A magnetic position sensor sits just behind a brake coil, and something must keep the coil's stray field away from it. The shield lies on a flat aluminium floor, where three standoffs with M3 studs on a 31 mm radius at 35, 155 and 275° can clamp it; a 3 mm pin stands at 30 mm, 140°, and a cable with a 7 mm plug comes through at 30 mm, 350°. A 38.8 mm nut turns in the centre and its wider rim passes 1.3 mm above the floor, while a cable window begins at a radius of 37.5 mm; the quantity is 1,000 a year.

A stray field is best led round the sensor through soft iron, so the part is a flat ring of DC01 steel.

The turning rim allows less than 1.3 mm. A 0.8 mm sheet leaves 0.5 mm of air under it. The 41 mm bore clears the nut by 1.1 mm all round, and the 72 mm outside covers as much of the coil side as it can while stopping 1.5 mm short of the cable window.

Three 3.4 mm holes take the standoffs' studs, so the shield needs no screws of its own. A 3.2 mm hole passes the pin, and an 8 mm notch, open to the rim, passes the brake's plug and leads.

Laser cutting suits the plain outline and needs no tool. Zinc plating keeps the thin sheet from rusting.

The model, in build123d:

```python
"""Magnetic shield."""

import math
from build123d import *

CLEAR = {2.5: 2.9, 3: 3.4, 4: 4.5, 5: 5.5, 8: 8.5}
PIN_HOLE_D = 3.2
STACK_PIN = (30, 140)
BRAKE_WAY, BRAKE_WAY_D = (30, 350), 8  # radius and angle, then width, of the notch for the brake's plug and leads
SHIELD_D, SHIELD_BORE, SHIELD_T = 72, 41, 0.8
HEAD_POSTS = [35, 155, 275]
HEAD_POST_R = 31


def polar(radius, angle):
    return radius * math.cos(math.radians(angle)), radius * math.sin(math.radians(angle))


def circle_of(radius, angles, z=0):
    """Places on a bolt circle, each with its x pointing outward."""
    return [Location((*polar(radius, angle), z), (0, 0, angle)) for angle in angles]


def rim_notch(radius, angle, width):
    """A slot from a round end at that place outward."""
    with BuildSketch() as sketch:
        with Locations(radial_place(radius + width, angle)):
            SlotCenterToCenter(2 * width, width)
    return sketch.sketch


def radial_place(radius, angle, z=0):
    return circle_of(radius, [angle], z)[0]


def shield_outline():
    notch = rim_notch(*BRAKE_WAY, BRAKE_WAY_D)
    with BuildSketch() as sketch:
        Circle(SHIELD_D / 2)
        Circle(SHIELD_BORE / 2, mode=Mode.SUBTRACT)
        with Locations(circle_of(HEAD_POST_R, HEAD_POSTS)):
            Circle(CLEAR[3] / 2, mode=Mode.SUBTRACT)
        with Locations(polar(*STACK_PIN)):
            Circle(PIN_HOLE_D / 2, mode=Mode.SUBTRACT)
        add(notch, mode=Mode.SUBTRACT)
    return sketch.sketch


with BuildPart() as shield:
    extrude(shield_outline(), SHIELD_T)

result = shield.part
```
